Each fork of a driverless pallet jack ends in a sloping nose. This part is the wall under the nose's top plate.

- Top plate: 5 mm thick and 200 mm long. Its top starts 98 mm above the floor and falls 6° toward the tip. It is 184 mm wide at the root, narrows 11° a side, and has 30 mm corner radii at the tip.
- At the root the wall meets the upright end of a fork channel, 184 mm wide outside, whose lower edge is 12 mm above the floor.
- A sensor behind the tip stays with the chassis while the fork rises up to 66 mm. Its 12 mm lens looks forward on the centreline, 56 mm above the floor, and must see out at every fork height.
- The wall takes knocks from carriers, but no payload.
- Indoors; 400 a year.

The wall has to follow the plate's outline, close the nose down to the channel's lower edge, and never cross the sensor's beam. One strip of 3 mm S235 does this. It is cut flat by laser and rolled round the tip, so the nose has no seam where it meets carriers.

Its outside follows the plate's edge, with 30 mm outside radii at the two corners. The strip stands square to the sloping plate. Its ends are therefore cut 6° off square, to stand upright against the channel, and its lower edge tapers so that it runs nearly level above the floor.

The sensor's window is a slot 20 mm wide, open to the lower edge. Its round top ends 14 mm below the plate's top face, just above the lens when the fork is down. A closed hole would bring its lower rim up through the beam as the fork rises; with the open slot, the whole wall passes above it.

The model, in FreeCAD:

```python
"""Nose band. The origin lies on the plate's top face, in the middle of its root; y points from the tip to the root, and z stands square to the sloping plate, not to the floor.
The nose's wall stands square to its sloping plate; its ends are cut upright and its lower edge level.
The tip sensor stays down with the chassis, so its window is open to that edge and the beam is free at every height of the fork."""

import FreeCAD as App
import Part
from FreeCAD import Vector
from math import cos, hypot, radians, sin, tan

RIGHT, LEFT = 1, -1
SIDES = (RIGHT, LEFT)
UP = Vector(0, 0, 1)
FORK_W = 184
FORK_TOP = 98
CLEARANCE = 12
SHELL_T = 5
NOSE_LEN = 200
NOSE_FALL = 6
NOSE_TAPER = 11
NOSE_R = 30
NOSE_DEPTH = 66
BAND_T = 3
TIP_EYE_W = 20
TIP_EYE_DOWN = 24


def outline(*corners):
    """A flat shape through corners (x, y) or (x, y, radius)."""
    points = [Vector(c[0], c[1], 0) for c in corners]
    path = []
    for i, corner in enumerate(corners):
        point = points[i]
        if len(corner) == 3:
            radius = corner[2]
            back = (points[i - 1] - point).normalize()
            ahead = (points[(i + 1) % len(points)] - point).normalize()
            half = back.getAngle(ahead) / 2
            reach = radius / tan(half)
            middle = point + (back + ahead).normalize() * (radius / sin(half) - radius)
            path.append((point + back * reach, middle, point + ahead * reach))
        else:
            path.append((point,))
    edges = []
    for before, here in zip(path[-1:] + path[:-1], path):
        edges.append(Part.LineSegment(before[-1], here[0]).toShape())
        if len(here) == 3:
            edges.append(Part.Arc(*here).toShape())
    return Part.Face(Part.Wire(edges))


def mirrored(*corners):
    """The corners of a right half, followed by those of the left one."""
    return [*corners, *[(-c[0], *c[1:]) for c in reversed(corners)]]


def nose_plan(inset):
    """The nose's right-hand corners, at the heel end and at the tip, inset from its outside."""
    taper = radians(NOSE_TAPER)
    root = FORK_W / 2 - inset / cos(taper)
    return (root, 0), (root - (NOSE_LEN - inset) * tan(taper), inset - NOSE_LEN)


root, tip = nose_plan(BAND_T / 2)
taper, fall = radians(NOSE_TAPER), radians(NOSE_FALL)
deep = (FORK_TOP - CLEARANCE) / cos(fall) - 1
cheek = hypot(root[0] - tip[0], tip[1]) - (NOSE_R - BAND_T / 2) * tan(radians(45 - NOSE_TAPER / 2))

outer_root, outer_tip = nose_plan(0)
inner_root, inner_tip = nose_plan(BAND_T)
band = outline(*mirrored(outer_root, (*outer_tip, NOSE_R)),
               *reversed(mirrored(inner_root, (*inner_tip, NOSE_R - BAND_T))))
part = band.translated(Vector(0, 0, -SHELL_T)).extrude(Vector(0, 0, SHELL_T - deep))

for side in SIDES:
    along = Vector(-side * sin(taper), -cos(taper), 0)
    across = along.cross(UP)
    start = Vector(side * root[0], 0, 0) - across * SHELL_T
    profile = [(-1, 0), (0, 0), (deep * tan(fall), -deep), (cheek - 1, -NOSE_DEPTH), (cheek, -NOSE_DEPTH), (cheek, -deep - 1), (-1, -deep - 1)]
    points = [start + along * s + UP * z for s, z in profile]
    waste = Part.Face(Part.makePolygon(points + points[:1])).extrude(across * (2 * SHELL_T))
    part = part.cut(waste)

end_x, end_y = root[0] - (cheek - 1) * sin(taper), -(cheek - 1) * cos(taper)
below = outline(*mirrored((end_x - SHELL_T, end_y + SHELL_T * tan(taper)),
                          (end_x + SHELL_T, end_y - SHELL_T * tan(taper)),
                          (FORK_W, -2 * NOSE_LEN)))
part = part.cut(below.translated(Vector(0, 0, -NOSE_DEPTH)).extrude(Vector(0, 0, -deep)))

eye_r = TIP_EYE_W / 2
eye_y = -NOSE_LEN - BAND_T
low_left, low_right = Vector(-eye_r, eye_y, -deep - 1), Vector(eye_r, eye_y, -deep - 1)
top_left, top_right = Vector(-eye_r, eye_y, -TIP_EYE_DOWN), Vector(eye_r, eye_y, -TIP_EYE_DOWN)
window = Part.Face(Part.Wire([
    Part.LineSegment(low_left, low_right).toShape(),
    Part.LineSegment(low_right, top_right).toShape(),
    Part.Arc(top_right, Vector(0, eye_y, eye_r - TIP_EYE_DOWN), top_left).toShape(),
    Part.LineSegment(top_left, low_left).toShape(),
]))
part = part.cut(window.extrude(Vector(0, 3 * BAND_T, 0)))

result = part.removeSplitter()
Part.show(result)
```
